A servo lifts a toy robot's upper arm, and this part joins the servo to the hollow arm shell and closes the shell's open inner side. Datum: the lift axis and the shell's edge. The edge reaches 14.8 mm up and about 41 down, is 45 wide and symmetric, with a round bite of 15.2 radius about the elbow, 51 down. The horn on the servo's shaft is 14 square, from 6.2 to 10.9 inward, with an M2 screw in its middle. The servo holder's flange, 25 across, ends 11.4 inward. In the shell are 3 mm sockets, 11.5 to each side and 24 down, opening 2 outward, and a screw floor 9.5 down and 5.9 outward. Loads are 0.16 N m of drive and, when the robot is lifted by the arm, about 0.6 N m bending. Both arms together need 100,000 a year.

The horn has to drive the arm by its flanks, so I give it a square pocket of 14.2 mm, 3.7 deep, with a floor of 1.5 for the horn screw. That screw is driven from the shell's side before the shell goes on.

When the robot hangs by an arm, the plate tilts against the servo's holder. A ring 26 mm across surrounds the pocket and stops 0.5 from the holder's flange, so that the flange backs it and the small shaft isn't left alone with the load. The ring's wall is 1.4 and its bore 23.2, so it laps the 25 mm flange by 0.9 a side. A ring 27 across would lap it by only 0.4, and play, tilt and moulding tolerance can use up nearly all of that. Between ring and pocket the mould's steel thins to 0.6 at the pocket's four corners, but it is 3 thick between them, which holds it.

One screw holds the shell, in a boss 9.5 below the axis. Over the 24 mm to the upper edge, 0.6 N m pulls on it with 25 N. Two pegs keep the shell from turning. The plate is ABS, 1.5 thick. All features are symmetric front to back, so one mould serves both arms, and it draws straight.

CAD program (FreeCAD, mm):

```python
"""Arm plate."""

import math
import FreeCAD as App
import Part
from FreeCAD import Vector

WALL = 1.5
RIB = 1.2
DRAFT = math.tan(math.radians(1.5))
FINE_DRAFT = math.tan(math.radians(0.8))  # ribs, bosses and bores
PLAY = 0.1  # a side, between pieces that lie in each other; also what a mould holds
LEAD_IN = 0.4
PEG_D, PEG_L = 3, 2.9
POST_D = 3.6
PILOT_D = 1.75
CLEAR_D = 2.4
BOSS_D = 4.4
HORN_W = 14
HORN_Z = 27.1
HORN_TOP = 31.8
LIFT_X = 47.5
ARM_X, ARM_PLATE, ARM_DRUM_R = 85.5, 1.5, 13  # the drum's ring laps the holder's flange, 25 across, by 0.9 a side
SHOULDER_Y = -9.5
BAND = [(9, -31.5), (21, -25), (23.4, -11), (19, 5.5), (8, 14.8)]
BICEPS = [(10, -41.5), (14.5, -39.5), (17, -30), (16.5, -20), (9, -11)]
ARM_PEGS, ARM_SCREW_SEAT = [(-11.5, -24), (11.5, -24)], 7.4
ELBOW_Y = -51
ELBOW_R = 15


def both(half):
    """The whole outline from its half: mirrored in x."""
    return half + [(-x, y) for x, y in reversed(half)]


def oblong(width, height, radius, z):
    """A rectangle with round corners, as a closed wire at a height."""
    arcs = []
    for i, j, start in ((1, -1, -90), (1, 1, 0), (-1, 1, 90), (-1, -1, 180)):
        x, y = i * (width / 2 - radius), j * (height / 2 - radius)
        angles = [math.radians(start + turn) for turn in (0, 45, 90)]
        arcs.append([Vector(x + radius * math.cos(a), y + radius * math.sin(a), z) for a in angles])
    edges = []
    for arc, following in zip(arcs, arcs[1:] + arcs[:1]):
        edges.append(Part.Arc(*arc).toShape())
        edges.append(Part.LineSegment(arc[2], following[0]).toShape())
    return Part.Wire(edges)


def loop(outline, z=0):
    """The outline as a closed smooth wire at a height."""
    points = [Vector(x, y, z) for x, y in outline]
    edges = []
    for a, b, c in zip(points[-1:] + points[:-1], points, points[1:] + points[:1]):
        curve = Part.BezierCurve()
        curve.setPoles([(a + b) * 0.5, b, (b + c) * 0.5])
        edges.append(curve.toShape())
    return Part.Wire(edges)


def prism(width, radius, z0, z1, draft=DRAFT):
    """A square with round corners raised from z0 to z1; it narrows by the draft on the way."""
    d = draft * abs(z1 - z0)
    return Part.makeLoft([oblong(width, width, radius, z0), oblong(width - 2 * d, width - 2 * d, radius - d, z1)], True, True)


def post(x, y, d, z0, z1, draft=FINE_DRAFT):
    """A round post that is d across at z0 and grows by the draft toward z1."""
    height = abs(z1 - z0)
    return Part.makeCone(d / 2, d / 2 + draft * height, height, Vector(x, y, z0), Vector(0, 0, z1 - z0))


def peg(x, y, z, d=PEG_D, length=PEG_L):
    """A locating peg with its lead-in, for a hole of d, from z up."""
    r = d / 2 - PLAY
    shank = Part.makeCylinder(r, length - LEAD_IN, Vector(x, y, z))
    return shank.fuse(Part.makeCone(r, r - LEAD_IN, LEAD_IN, Vector(x, y, z + length - LEAD_IN)))


def pilot(x, y, z, length):
    """A bore from z down, with a lead-in at its mouth; it is d across at half its length."""
    d = PILOT_D - 0.05
    r, mouth, taper = d / 2, LEAD_IN * 0.75, FINE_DRAFT * length / 2
    down = Vector(0, 0, -1)
    lead_in = Part.makeCone(r + taper + mouth, r + taper, mouth, Vector(x, y, z), down)
    return lead_in.fuse(Part.makeCone(r + taper, r - taper, length - mouth, Vector(x, y, z - mouth), down))


def screw_hole(x, y, seat):
    return Part.makeCylinder(CLEAR_D / 2, WALL, Vector(x, y, seat - WALL))


ARM_HORN_SEAT = LIFT_X + HORN_TOP - ARM_X

mouth, seat = LIFT_X + HORN_Z - ARM_X, ARM_HORN_SEAT

# the plate: the outline of the shoulder's band and of the biceps, with room for the elbow
band = Part.Face(loop(both(BAND), -ARM_PLATE)).extrude(Vector(0, 0, ARM_PLATE))
biceps = Part.Face(loop(both(BICEPS), -ARM_PLATE)).extrude(Vector(0, 0, ARM_PLATE))
elbow_room = Part.makeCylinder(ELBOW_R + 2 * PLAY + 5 * FINE_DRAFT, ARM_PLATE + 2, Vector(0, ELBOW_Y, -ARM_PLATE - 1))
part = band.fuse(biceps.cut(elbow_room)).removeSplitter()

# the drum's ring and the horn's socket
ring = post(0, 0, 2 * ARM_DRUM_R, mouth, -ARM_PLATE, DRAFT).cut(post(0, 0, 2 * (ARM_DRUM_R - 1.4), mouth, -ARM_PLATE, -FINE_DRAFT))
socket = prism(HORN_W + 2 * RIB + 2 * PLAY, 2.4, mouth + 1, -ARM_PLATE, -FINE_DRAFT)
part = part.fuse(ring).fuse(socket).removeSplitter()
part = part.cut(prism(HORN_W + 2 * PLAY, 1.2, seat, mouth, -FINE_DRAFT))
part = part.cut(prism(HORN_W - 1, 1, 0, seat + WALL))
part = part.cut(screw_hole(0, 0, seat + WALL))

# the screw's boss
part = part.fuse(post(0, SHOULDER_Y, BOSS_D, ARM_SCREW_SEAT - WALL, 0))
part = part.cut(pilot(0, SHOULDER_Y, ARM_SCREW_SEAT - WALL, ARM_SCREW_SEAT - WALL))

for x, y in ARM_PEGS:
    part = part.fuse(post(x, y, POST_D, 2, 0).fuse(peg(x, y, 2)))

result = part.removeSplitter()
Part.show(result)
```
